- One of two upright side plates of a dinosaur figure's steel skull. Its inner face is 22 mm from the head's middle.
- Datum: the jaw's 10 mm hinge pin, which the part holds. x runs aft, z up.
- It stands on the skull's floor at z = -148, which reaches forward to x = -15.
- An eye's stalk, 10 mm square, ends in the part at (34, 108). The eyelid motor's bracket meets the inner face at x = 20, from z = 61 to 110.
- A 12 mm rod that carries the snout runs along the outer face, from (6, 22) forward and up at 14°. A 6 mm cross rod rests on the part at (-29, 62).
- The jaw's lever hangs inside, and its end swings between x = -15 and 15 at z = -84. Its screw goes in from this side.
- The jaw motor's screws, forward of x = -70 between z = -100 and -44, are also reached from this side.
- Load: 1.2 kN fore and aft at the snout rod.
- 12 a year.

Everything here lies in one plane, so a flat laser-cut plate does it: 4 mm of S355, welded to the floor over 67 mm.

Its outline follows what must be reached. The front edge stays about 50 mm ahead of the pin at the height of the jaw motor's screws, so a key gets past it. A window of 64 x 76 mm, centred at (2, -82), opens over the whole swing of the lever's end, so its screw can be put in after the skull is welded. Above, the plate narrows to a 38 mm arm that holds the eye in a 10.6 mm square hole. The step at z = 62 carries the cross rod.

Each web beside the window takes half the load. The front one narrows to 12 mm at its lower corner, where 600 N on a 33 mm lever gives about 190 MPa, before the bending of the whole plate. That is why I choose S355. The pin's hole is reamed after welding, in line with the plate opposite.

The part in CadQuery (millimetres):

```python
"""Right cheek, about the jaw's pin: x runs aft, y upward, and z inward from the outer face."""

import cadquery as cq

JAW_AXIS = cq.Vector(-1330, 0, 1228)  # across
EYE = cq.Vector(-1296, 88, 1336)  # each lid turns about a lengthwise pin through its eye

STEM_PLAY = 0.6
BUSH_BORE = 10
SKULL_FLOOR = 1070
SKULL_THICK = 10
SKULL_TOP = SKULL_FLOOR + SKULL_THICK
CHEEK_THICK, CHEEK_SHOULDER = 4, 1290
CHEEK = [(-1345, SKULL_TOP), (-1278, SKULL_TOP), (-1278, 1352), (-1316, 1352), (-1316, CHEEK_SHOULDER), (-1395, CHEEK_SHOULDER)]
CHEEK_OPEN_SIDE = [(-1378, 1120)]
CHEEK_WINDOW = (-1328, 1146, 64, 76)
SPIGOT = 10  # the square on each eye's stalk
corners = [*CHEEK, *CHEEK_OPEN_SIDE]


def local(x, z):
    return x - JAW_AXIS.x, z - JAW_AXIS.z


window = cq.Sketch().rect(*CHEEK_WINDOW[2:]).vertices().fillet(15)

plate = (
    cq.Workplane("XY")
    .polyline([local(*corner) for corner in corners])
    .close()
    .extrude(CHEEK_THICK)
    .edges("|Z")
    .edges("not <Y")
    .fillet(5)
)

result = (
    plate.faces(">Z")
    .workplane(origin=(0, 0, 0))
    .hole(BUSH_BORE)
    .pushPoints([local(*CHEEK_WINDOW[:2])])
    .placeSketch(window)
    .cutThruAll()
    .pushPoints([local(EYE.x, EYE.z)])
    .rect(SPIGOT + STEM_PLAY, SPIGOT + STEM_PLAY)
    .cutThruAll()
)
```
